Two round rails carry the arms of a laboratory robot between two sheet walls. Their left ends float; this part fixes a right end.

Measured from the rail's axis at the wall's inner face:
- Rail: 16 mm hardened shaft, ending 0.2 mm from the wall. It must not slide or turn, yet must come out for repair.
- Wall: 3 mm stainless sheet. M4 x 8 screws come through it from outside, 22 mm above and below the axis.
- A moving bearing housing comes within 9 mm of the wall.
- Load: up to 80 N across the rail and 30 N along it.
- Clean, dry air. Two in each machine, 600 a year.

Thickness is the tight dimension. At 6 mm the holder leaves 3 mm to the moving housing, and each M4 screw still has 5 mm of thread in it. Bearing pressure is only 80 / (16 x 6) = 0.8 MPa, so aluminium is ample. It is milled from flat bar and anodised.

The plate is 62 x 28 mm, with a 16.02 mm bore and a lead-in chamfer so that the rail enters easily. Two through threads sit 22 mm from the axis.

An M3 set screw from one long edge locks the rail. The 28 mm width leaves 6 mm beside the bore, so a 4 mm long screw disappears inside and nothing stands out. It sits at mid-thickness, with 1.5 mm of metal on either side. Loosening it lets the holder slide on the rail, but does not let the rail out: that stands 5.8 mm deep in the holder and has only about 4 mm to move at its left end. For repair, the M4 screws come out at both ends of both rails, and the rails lift out with their arms and end pieces.

CAD program (FreeCAD, mm):

```python
"""Rail holder. On the right wall; its set screw locates the rail.

The wall's inner face is z = 0, with z away from the wall; x is upright in the machine.
"""

import FreeCAD as App
import Part
from FreeCAD import Vector

Y = Vector(0, 1, 0)
SIDES = (-1, 1)
RAIL_D = 16
HOLDER_T = 6
HOLDER_W = 28
SLIP = 0.02


def block(length, wide, thick, r):
    """A box centred on the z axis; r rounds its upright edges."""
    solid = Part.makeBox(length, wide, thick, Vector(-length / 2, -wide / 2, 0))
    return solid.makeFillet(r, [e for e in solid.Edges if e.BoundBox.ZLength > thick / 2])


def seat(d, depth, lead=0.5):
    """A fitting bore with a lead-in chamfer."""
    bore = Part.makeCylinder(d / 2, depth)
    chamfer = Part.makeCone(d / 2, d / 2 + lead, lead, Vector(0, 0, depth - lead))
    return bore.fuse(chamfer)


def rail_seat(thick, wide):
    solid = block(62, wide, thick, r=4)
    solid = solid.cut(seat(RAIL_D + SLIP, thick))
    for s in SIDES:
        # M4 thread, right through
        solid = solid.cut(Part.makeCylinder(4 / 2, thick, Vector(s * 22, 0, 0)))
    return solid


part = rail_seat(HOLDER_T, HOLDER_W)
part = part.cut(Part.makeCylinder(3 / 2, HOLDER_W / 2, Vector(0, HOLDER_W / 2, HOLDER_T / 2), -Y))

result = part.removeSplitter()
Part.show(result)
```
